- Centres a moulded polypropylene pail on a robot's vacuum tool and must not scratch it.
- Pail: 276 mm across its bottom, widening to 282 mm over 220 mm. Its bottom stops 2 mm from the tool plate's face.
- Tool plate: 316 mm in diameter, hollowed on the pail's side. This part bears on what is left there, all in one plane: a rim 8 mm wide, a boss 18 mm across round each screw, and a pad 76 mm wide at the top.
- Eight M4 cap screws, heads 7 mm across and 4 mm high, enter from the pail's side on a 292 mm circle. Each has a metal sleeve: 6 mm across and 12 mm long under a flange 8 mm across and 1 mm thick.
- The tool's four vacuum cups stand inside this part and reach 131.2 mm from its middle.
- Screw force must not squeeze this part.
- Sideways load: 150 N. The pail may still be warm.
- 40 a year, plus other bores for other pails.

Acetal is softer than a metal rim and slides on polypropylene, so a pail that arrives off centre is guided in unmarked.

The bore is 280 mm, 2 mm clear all round the pail's bottom. The ring is 32 mm deep and holds the first 30 mm of the pail, where the gap is still 1.6 mm. A 1 mm chamfer eases the entry.

Each screw hole is stepped: 6.5 mm for the sleeve, then 8.5 mm for its flange and the screw's head. The 8.5 mm bore goes 20.2 mm deep and leaves 11.8 mm of acetal, 0.2 mm less than the sleeve. An equal 12 mm would have no margin: acetal milled 0.1 mm too thick would be squeezed by that much before the screw clamps metal. The ring can so move 0.2 mm along its screws, which does no harm, as the pail stops 2 mm from the tool plate. The heads end 15 mm below the ring's face, away from the pail.

The holes come within 1.75 mm of the bore, and the chamfer cuts that to 0.75 mm at the ring's face. This is the thinnest wall, and the sleeves keep the clamping force off it.

It is milled from plate in one set-up, so a smaller pail needs only a changed program, down to a bore of 262.4 mm, where the ring meets the vacuum cups. Below that, the cups must move inwards too. A larger pail needs the screws further out as well: with a bore over 281.5 mm, the chamfer cuts into their holes.

CAD program (build123d, mm):

```python
"""Centring ring."""

from functools import cache
from math import cos, radians, sin
from build123d import *

RIGHT = (1, 0, 0)
BACK = (0, 1, 0)
UP = (0, 0, 1)
DOWN = (0, 0, -1)
TOOL_D = 316
CENTRING_BORE, CENTRING_T = 280, 32
SLEEVE, SLEEVE_FLANGE = (4.2, 6, 13), (8, 1)  # keeps the screws' clamping force off the acetal
SLEEVE_PLAY = 0.2  # the acetal under the flange is this much shorter than the sleeve
POSTS = 8
POST_CIRCLE = 292


def frame(origin, z=UP, x=None):
    """A place whose z, and x if it matters, point the given ways."""
    return Plane(origin=origin, z_dir=z, x_dir=x or (BACK if abs(z[0]) > 0.5 else RIGHT)).location


def polar(radius, angle):
    return radius * cos(radians(angle)), radius * sin(radians(angle))


POST_POINTS = [polar(POST_CIRCLE / 2, 360 * k / POSTS) for k in range(POSTS)]


def shape(plane, *corners):
    """A polygon of corners (x, y) or (x, y, radius)."""
    with BuildSketch(plane) as sketch:
        Polygon(*[c[:2] for c in corners], align=None)
        for x, y, radius in (c for c in corners if len(c) == 3):
            fillet(sketch.vertices().sort_by_distance((x, y, 0))[0], radius)
    return sketch.sketch


def turned(*corners):
    """Adds a body of revolution about z, from corners (diameter, z) or (diameter, z, radius)."""
    revolve(shape(Plane.XZ, *[(d / 2, *rest) for d, *rest in corners]), Axis.Z)


@cache
def hole_form(*corners):
    """The room that a stepped hole takes, from corners (diameter, depth)."""
    with BuildPart() as form:
        turned((0, -corners[0][1]), *[(d, -depth) for d, depth in corners], *([(0, -corners[-1][1])] if corners[-1][0] else []))
    return form.part


def holes(places, *corners):
    with Locations(*places):
        add(hole_form(*corners), mode=Mode.SUBTRACT)


with BuildPart() as ring:
    turned((CENTRING_BORE, 0), (TOOL_D, 0), (TOOL_D, 1 - CENTRING_T), (TOOL_D - 2, -CENTRING_T), (CENTRING_BORE + 2, -CENTRING_T), (CENTRING_BORE, 1 - CENTRING_T))
    wide, narrow, seat = SLEEVE_FLANGE[0] + 0.5, SLEEVE[1] + 0.5, CENTRING_T - SLEEVE[2] + SLEEVE_FLANGE[1] + SLEEVE_PLAY
    holes([frame((x, y, -CENTRING_T), DOWN) for x, y in POST_POINTS], (wide, 0), (wide, seat), (narrow, seat), (narrow, CENTRING_T))

result = ring.part
```
